A floor robot charges through two contacts on its back, which meet two on the dock's sprung plungers; one part should serve all four places, 1,200,000 a year. Take the back of the contact face as zero depth and the underside of the part's mounting leg as zero height. The leg is screwed up against a plastic boss, whose seat is 0.3 mm high and whose 2.2 mm screw stands 13.5 mm behind the face. On the robot it enters through a slot 13.6 mm wide, from 0.4 mm below zero to 1.2 mm above; the skin there offers a field 15 mm wide and 10 mm high. A lead joins it behind the screw. It carries 1 A at 20 V under about 1.5 N, near a wet mop, and must still touch when the robot docks 5 mm to one side.

The slot and the boss call for thin strip: a leg 18 mm long that slides in flat, and a face 8 mm high bent up at its end. Phosphor bronze, 0.3 mm thick, fills the space under the boss exactly, conducts well and keeps its shape under repeated touches. Nickel plating protects it near the wet mop.

Both faces are 13 mm wide, so a robot 5 mm off centre still has 8 mm of overlap. The current needs far less. The section at the screw hole is 10.4 × 0.3 = 3.1 mm², and the strip's own heat at 1 A is under a milliwatt.

The bend has an inside radius of 0.9 mm, three times the thickness, so the strip doesn't crack. The 2.6 mm hole clears the screw. Behind it are 3.2 mm of leg, and the last 2.4 mm, clear of the screw's 4.2 mm head, take the lead. At over a million a year the part is pierced, trimmed and bent in a progressive die.

The part in CadQuery (millimetres):

```python
"""Charging contact. A bent strip: its face looks along +y from y = 0, and its leg lies on z = 0."""

import cadquery as cq

SMALL_CLEAR_D = 2.6
CONTACT = (13, 8, 18, 0.3)
CONTACT_BEND_R, CONTACT_SCREW = 0.9, 13.5

width, height, leg, t = CONTACT
contact = (
    cq.Workplane("YZ")
    .moveTo(-leg, 0)
    .lineTo(-CONTACT_BEND_R, 0)
    .tangentArcPoint((t, CONTACT_BEND_R + t), relative=False)
    .lineTo(t, height)
    .lineTo(0, height)
    .lineTo(0, CONTACT_BEND_R + t)
    .tangentArcPoint((-CONTACT_BEND_R, t), relative=False)
    .lineTo(-leg, t)
    .close()
    .extrude(width / 2, both=True)
)
hole = cq.Workplane("XY").center(0, -CONTACT_SCREW).circle(SMALL_CLEAR_D / 2).extrude(t)

result = contact.cut(hole)
```
